On top of a gripper's rotary actuator, this cover keeps dust off a turning target and holds the customer's two 8 mm inductive sensors above it. With z = 0 at the actuator's 108 mm round top face, M10 threads 15 mm deep lie every 60° on a 40 mm radius, starting at 0°; a collar 52 mm across turns inside up to z = 26, and its target and the shaft reach z = 30. The sensors stand upright at radius 20 mm, at 0° and 180°, with their faces at z = 31 and no fixed metal in front of them; they must be adjustable in height and come out without removing the cover. There is room up to z = 88, it gets up to 150 °C hot, and 150 a year are wanted.

Nearly all of it is round, so it is turned from aluminium 6061-T6, then milled and anodised.

The cavity, 54 mm wide and 32.5 high, clears the collar by 1 mm and the shaft by 2.5 mm. It is wider than the circle the sensors stand on, so their faces look into open space.

Above it the roof is 20 mm thick and guides each sensor in an 8.1 mm hole. Two M3 set screws per sensor, 10 mm apart in height, clamp it from outside; loosening them frees it for adjustment or exchange.

Three countersunk M10 screws hold the 16.5 mm flange. Their cones also centre the cap and fix its angle, so it needs no spigot. The heads reach in to 30 mm from the axis, where the 62 mm turret would be in the way. Three flats at 29.8 mm make room for them.

The part in build123d (millimetres):

```python
"""Sensor cap. Its three countersunk screws centre and clock it."""

import math
from build123d import *

CLEAR = {5: 5.5, 6: 6.6, 8: 9, 10: 11}
LEAD = 0.5  # lead-in chamfers
BREAK = 0.3  # broken edges
FACE_SCREW_R = 40
CAP_H, FLANGE_D, FLANGE_H, TURRET_D, TURRET_FLAT = 52.5, 107.5, 16.5, 62, 29.8
CAP_ANGLES = (0, 120, 240)
CAP_CSK_D = 19.8
CAP_SCREWS = [(FACE_SCREW_R * math.cos(math.radians(a)), FACE_SCREW_R * math.sin(math.radians(a))) for a in CAP_ANGLES]
SENSOR_R, SENSOR_D, SENSOR_SCREW_ZS = 20, 8.1, (36.5, 46.5)  # takes 8 mm inductive sensors
SENSOR_SCREWS = [Plane((x, 0, z), z_dir=(x, 0, 0)) for x in (-TURRET_D / 2, TURRET_FLAT) for z in SENSOR_SCREW_ZS]
CAVITY_D, CAVITY_H = 54, 32.5  # wider than the sensors' circle: 5 mm in front of their faces are free of all metal but the target


def facing(points, z, way=1):
    """Planes for holes that go into a level face, which looks up (1) or down (-1)."""
    return [Plane((x, y, z), z_dir=(0, 0, way)) for x, y in points]


def half_section(*points):
    """The outline (diameter, z) of a round piece, to be revolved about z."""
    with BuildSketch(Plane.XZ) as section:
        with BuildLine():
            Polyline(*[(d / 2, z) for d, z in points], close=True)
        make_face()
    return section.sketch


def holes(planes, *steps):
    """Cuts a round hole at each plane. steps: (diameter, depth) from the mouth inward."""
    with BuildPart() as cutter:
        revolve(half_section((0, -steps[0][1]), *[(d, -depth) for d, depth in steps], (0, -steps[-1][1])), Axis.Z)
    with Locations(*planes):
        add(cutter.part, mode=Mode.SUBTRACT)


def led_in(d, depth, lead=LEAD, start=0):
    return [(d + 2 * lead, start), (d, start + lead), (d, depth)]


with BuildPart() as cap:
    revolve(half_section((0, CAVITY_H), (CAVITY_D, CAVITY_H), (CAVITY_D, LEAD), (CAVITY_D + 2 * LEAD, 0), (FLANGE_D - 2 * BREAK, 0), (FLANGE_D, BREAK),
                         (FLANGE_D, FLANGE_H - BREAK), (FLANGE_D - 2 * BREAK, FLANGE_H), (TURRET_D, FLANGE_H), (TURRET_D, CAP_H - BREAK),
                         (TURRET_D - 2 * BREAK, CAP_H), (0, CAP_H)), Axis.Z)
    with BuildSketch(Plane.XY.offset(FLANGE_H)):
        with PolarLocations(TURRET_FLAT, len(CAP_ANGLES)):
            Rectangle(5, TURRET_D / 2, align=(Align.MIN, Align.CENTER))
    extrude(amount=CAP_H, mode=Mode.SUBTRACT)
    holes(facing(CAP_SCREWS, FLANGE_H), *led_in(CLEAR[10], FLANGE_H, (CAP_CSK_D - CLEAR[10]) / 2))
    holes(facing([(-SENSOR_R, 0), (SENSOR_R, 0)], CAP_H), *led_in(SENSOR_D, CAP_H - CAVITY_H, BREAK))
    holes(SENSOR_SCREWS, (3, 0), (3, TURRET_D / 2 - SENSOR_R))

result = cap.part
```
